Where a 17 mm charging cable leaves the hand-held connector of an outdoor car charger, it is bent sideways at every use, and rain runs along it towards the handle. The handle's end wall is about 2.6 mm thick with a 22.2 mm hole, and it is split lengthwise into two halves that close round the part; inside, the handle is 35 mm across. Something is needed there that eases the bend and closes the gap round the cable, from −25 to 40 °C; 20,000 are needed a year.

A sharp plastic edge would concentrate every bend at one place on the jacket, so a rubber sleeve grows gradually softer away from the handle. Its wall falls from 5.4 mm at the handle to 1.5 mm at the tip, over 30 mm. EPDM bears weather and stays flexible in frost.

The bore is 16.2 mm and stretches over the 17 mm jacket, which closes the path along the cable. A groove 23 mm across and 2.8 mm wide takes the handle's end wall; the 22.2 mm hole squeezes it by 0.4 mm on the radius when the halves close. Inside, a 28 mm flange keeps the boot from being pulled out, with room to spare in the handle.

Because it is a closed sleeve, it must be threaded on the cable before the contacts are fitted. It is pressed over a pin, in a mould whose two side halves form the groove.

The part in CadQuery (millimetres):

```python
"""Cable boot."""

import cadquery as cq

CABLE_D = 17
BOOT_R, BOOT_L = 11.5, 30


def turned(*profile, arc=360):
    """A solid of revolution about Z from (radius, z) corners; half a turn lies toward +X."""
    return cq.Workplane("YZ").polyline(profile).close().revolve(arc, (0, 0, 0), (0, -1, 0))


bore = CABLE_D / 2 - 0.4  # stretched over the jacket

result = turned(
    (bore, -5),
    (BOOT_R + 2.5, -5),
    (BOOT_R + 2.5, -2.8),
    (BOOT_R, -2.8),
    (BOOT_R, 0),
    (BOOT_R + 2, 0),
    (bore + 1.5, BOOT_L),
    (bore, BOOT_L),
)
```
